A camera support hangs beside a pan-tilt head, and this upright piece joins it to the tilt shaft. The shaft ends in a 40 mm flange with four M5 threads on a 29 mm circle and a 4 mm dowel 14.5 mm above the axis. The support is a 15 mm thick plate, 96 mm long, centred under the axis with its top 17 mm below it; its edge has four M4 threads, 20 and 40 mm to each side at mid-thickness, and lies 3.5 mm outboard of the flange's face. 250 N presses down on it, 51.5 mm out from that edge, and a pull on an accessory can twist the joint with 17 N m. The camera's level depends on this part. Indoors; 150 a year.

The joint must repeat after service, so location is separate from clamping. A bored register 3 mm deep takes the flange, a dowel sets the angle, and four countersunk M5 screws only clamp. If the dowel alone took the 17 N m, it would see about 93 MPa in shear.

I mill it from 6061 plate, 8 mm thick. The outline is a 26 mm radius round the axis that widens by straight tangents to 96 mm at the foot, so all four support screws get a full seat.

On the outer face a 1.5 mm rebate takes the support's edge, and its ledge sets the support level. That leaves 6.5 mm of plate, and less over the 21 mm where the register overlaps it. 250 N at about 55 mm bends the other 75 mm with 13.7 N m, or 26 MPa. The M4 screws are countersunk from the head's side, so nothing sticks out toward the housing. Black anodising keeps reflections down.

CAD program (CadQuery, mm):

```python
"""Cheek. y up, z toward the camera. The origin is on the tilt axis, in the face toward the head; the flange's face lies at z = 3."""

import math
import cadquery as cq

CLEAR = {3: 3.4, 4: 4.5, 5: 5.5, 6: 6.6, 8: 9}  # ISO 273 medium
SUNK_HEAD = 2.24  # ISO 10642, times the thread
LEAD_IN = 0.5
DOWEL_FIT = 0.02
DOWEL_D = 4
TILT_FLANGE_D, TILT_FLANGE_PCD, FLANGE_SUNK = 40, 29, 3
CHEEK_T, CHEEK_R, CRADLE_L, REBATE = 8, 26, 96, 1.5
PLATFORM_Z = (-32, -17)
PLATFORM_SCREW_X = (-40, -20, 20, 40)


def polar(radius, angle):
    return radius * math.cos(math.radians(angle)), radius * math.sin(math.radians(angle))


def bolt_circle(diameter):
    return [polar(diameter / 2, angle) for angle in (45, 135, 225, 315)]


low, high = PLATFORM_Z
corner = (CRADLE_L / 2, high + 3)
touch = polar(CHEEK_R, math.degrees(math.atan2(corner[1], corner[0]) + math.acos(CHEEK_R / math.hypot(*corner))))

cheek = (
    cq.Workplane("XY")
    .moveTo(-touch[0], touch[1])
    .lineTo(-corner[0], corner[1])
    .lineTo(-corner[0], low)
    .lineTo(corner[0], low)
    .lineTo(*corner)
    .lineTo(*touch)
    .threePointArc((0, CHEEK_R), (-touch[0], touch[1]))
    .close()
    .extrude(CHEEK_T)
    .edges("|Z and <Y")
    .fillet(2)
)

rebate = cq.Workplane("XY", origin=(0, low, CHEEK_T - REBATE)).box(
    CRADLE_L, high - low, REBATE, centered=(True, False, False)
)

# H7 register
register = (
    cq.Workplane("XZ")
    .polyline([
        (0, 0),
        (TILT_FLANGE_D / 2 + LEAD_IN, 0),
        (TILT_FLANGE_D / 2, LEAD_IN),
        (TILT_FLANGE_D / 2, FLANGE_SUNK),
        (0, FLANGE_SUNK),
    ])
    .close()
    .revolve(360, (0, 0), (0, 1))
)

camera_side = cq.Workplane("XY", origin=(0, 0, CHEEK_T))
head_side = cq.Workplane("YX")  # looks along -z; local x is y, local y is x

cheek = (
    cheek.cut(rebate)
    .cut(register)
    .copyWorkplane(camera_side)
    .pushPoints([(0, TILT_FLANGE_PCD / 2)])
    .hole(DOWEL_D + DOWEL_FIT)
    .copyWorkplane(camera_side)
    .pushPoints(bolt_circle(TILT_FLANGE_PCD))
    .cskHole(CLEAR[5], SUNK_HEAD * 5, 90)
    .copyWorkplane(head_side)
    .pushPoints([((low + high) / 2, x) for x in PLATFORM_SCREW_X])
    .cskHole(CLEAR[4], SUNK_HEAD * 4, 90)
)

result = cheek
```
